- Holds a gearmotor, a shaft's middle bearing and an angle sensor in a small drive, at exact gear centres.
- Datum: the shaft's axis, at the motor's face. The base it stands on is 16.4 mm below.
- Motor: axis 15.4 mm in front, 14 mm pilot, four M2 screws on a 19 mm circle.
- Transfer gears: 3.2 to 8.2 mm from the face. The motor pinion's 6 mm journal runs on to 12.8 and needs a bush, 8 mm outside. So does the shaft, near the face.
- A hub on the shaft is 10 mm across, up to 13.2.
- The sensor's gears follow, 13.7 to 16.7 mm from the face. Their hub on the shaft is 8.5 mm across at its end, at 21.7. The plate must stop it there, because nothing else keeps the shaft from sliding that way; the shaft itself, 6 mm thick, runs on.
- Sensor: axis 13.5 mm in front, M7 × 0.75 neck that screws into the plate, seated 24.5 mm from the face. The roof there curves down to the rear: 5.7 mm behind the shaft, the room ends 6.9 mm above the shaft's axis.
- Fixing from below, 17 mm from the face: 20.8 mm in front of the shaft and 1.7 behind. Elsewhere keep 3 mm free above the base.
- Tooth load 371 N. 1,000 a year.

Three parallel walls on one base make an E, and that is a section to extrude. I saw it 30.7 mm long, and ream the seats of pilot and bushes and tap the sensor's in one jig, so the gear centres don't depend on assembly.

The first wall, 2 mm thick, takes the motor's pilot and the shaft's bush. Its screws are countersunk, because the gears start just 1.2 mm away. The second carries the pinion's bush; even the full 371 N over 8 × 2.5 mm is only 19 MPa. It is milled away from 5.6 mm in front of the shaft, so the 10 mm hub passes. The third is tapped for the sensor's neck, and ends 4.9 mm above the shaft's axis because the room is low there. Its 6.6 mm hole lets the shaft through but stops the hub, which ends 0.3 mm from the wall.

Holes of 4.2 mm through the farther walls let a screwdriver reach the motor's screws. Only a foot 6 mm wide goes down to the base, and it gives the M2.5 threads 5.2 mm of depth. The rest of the plate stands 3.4 mm clear.

CAD program (CadQuery, mm):

```python
"""Motor plate. Screwed to the base, which is called the chassis here. Its walls hold the motor and the shaft's middle bush, the motor pinion's bush, and the sensor, each at its gears' centre distance.
x runs to the rear, y from the motor's face toward the sensor, and z up. The brief's datum lies at x = 4.3, y = 9, z = 2.9."""

import math
import cadquery as cq

FIXED_ANGLE = -41
MODULE = 0.7
FINE_MODULE = 0.5
WHEEL_TEETH, IDLER_TEETH, PINION_TEETH = 45, 24, 15
MOTOR_TEETH, SHAFT_TEETH = 17, 27
SENSOR_PINION_TEETH, SENSOR_TEETH = 20, 34
FIXED_TRAIN = (WHEEL_TEETH, *[IDLER_TEETH] * 4, PINION_TEETH)
FIXED_LENGTH = sum(MODULE * (a + b) / 2 for a, b in zip(FIXED_TRAIN, FIXED_TRAIN[1:]))
BOSS_AT = 83
HOUSING_ANGLE = -75
BASE = -15.5
CHASSIS_THICK = 2
BUSH_OD = 8
MOTOR_PILOT = 14
MOTOR_BOLTS = 9.5
MOTOR_LINE, SENSOR_LINE = 180, 180  # where they lie, seen from the shaft: in front
SHAFT_WAY = 6.6
MOTOR_WALL, PINION_WALL, SENSOR_WALL = (9, 11, 12.5), (19, 21.5, 12.5), (31, 33.5, 7.8)  # of the motor plate: from y, to y, and top
PLATE_FRONT, PLATE_REAR, SHORT_WALL, PLATE_BASE, PLATE_FOOT = -20.7, 10, -1.3, (-10.1, -8.3), (23, 29)
PLATE_SCREWS, DRIVER_WAY = [(u, sum(PLATE_FOOT) / 2) for u in (-16.5, 6)], 4.2
SENSOR_THREAD = 7  # tapped M7 x 0.75


def toward(start, length, angle):
    return start[0] + length * math.cos(math.radians(angle)), start[1] + length * math.sin(math.radians(angle))


ARM_SLOPE = FIXED_ANGLE - HOUSING_ANGLE


def in_housing(along, across=0):
    """(x, z) of a point, counted along and across a line through the origin that rises to the rear; the shaft lies on it."""
    return toward(toward((0, 0), along - BOSS_AT, ARM_SLOPE), across, ARM_SLOPE + 90)


SHAFT_AT = in_housing(FIXED_LENGTH)
MOTOR_AT = toward(SHAFT_AT, MODULE * (MOTOR_TEETH + SHAFT_TEETH) / 2, MOTOR_LINE)
SENSOR_AT = toward(SHAFT_AT, FINE_MODULE * (SENSOR_PINION_TEETH + SENSOR_TEETH) / 2, SENSOR_LINE)
MOTOR_SCREWS = [toward(MOTOR_AT, MOTOR_BOLTS, 45 + 90 * k) for k in range(4)]


def plate_section():
    """An E on its back, as (y, z), with a foot that stands on the chassis."""
    under, over = PLATE_BASE
    corners = [(MOTOR_WALL[0], under), (PLATE_FOOT[0], under), *((y, BASE + CHASSIS_THICK) for y in PLATE_FOOT), (PLATE_FOOT[1], under), (SENSOR_WALL[1], under)]
    for start, end, top in (SENSOR_WALL, PINION_WALL, MOTOR_WALL):
        corners += [(end, over), (end, top), (start, top), (start, over)]
    return [corner for corner in corners if corner not in ((SENSOR_WALL[1], over), (MOTOR_WALL[0], over))]


plate = (
    cq.Workplane("YZ", origin=(PLATE_FRONT, 0, 0))
    .polyline(plate_section())
    .close()
    .extrude(PLATE_REAR - PLATE_FRONT)
    .edges("|X")
    .filter(lambda edge: edge.Center().z > sum(PLATE_BASE) / 2)
    .fillet(0.5)
)

# room for the shaft and its hubs
plate = plate.cut(
    cq.Workplane("XY", origin=(SHORT_WALL, sum(PINION_WALL[:2]) / 2, PLATE_BASE[1] + 0.5))
    .box(20, 5, 30, centered=(False, True, False))
)

for (start, end, top), holes in ((MOTOR_WALL, [(SHAFT_AT, BUSH_OD), (MOTOR_AT, MOTOR_PILOT)]), (PINION_WALL, [(MOTOR_AT, BUSH_OD)]),
                                 (SENSOR_WALL, [(SENSOR_AT, SENSOR_THREAD), (SHAFT_AT, SHAFT_WAY)])):
    ways = [(at, DRIVER_WAY) for at in MOTOR_SCREWS if start > MOTOR_WALL[0] and at[1] < top]
    for at, diameter in (*holes, *ways):
        plate = (
            plate.copyWorkplane(cq.Workplane("XZ", origin=(0, start, 0)))
            .pushPoints([at])
            .hole(diameter, end - start)
        )

plate = (
    plate.copyWorkplane(cq.Workplane("ZX", origin=(0, MOTOR_WALL[1], 0)))
    .pushPoints([(z, x) for x, z in MOTOR_SCREWS])
    .cskHole(2.2, 3.8, 90, MOTOR_WALL[1] - MOTOR_WALL[0])
    .copyWorkplane(cq.Workplane("XY", origin=(0, 0, PLATE_BASE[1])))
    .pushPoints(PLATE_SCREWS)
    .hole(2.5, PLATE_BASE[1] - BASE)  # M2.5
)

result = plate
```
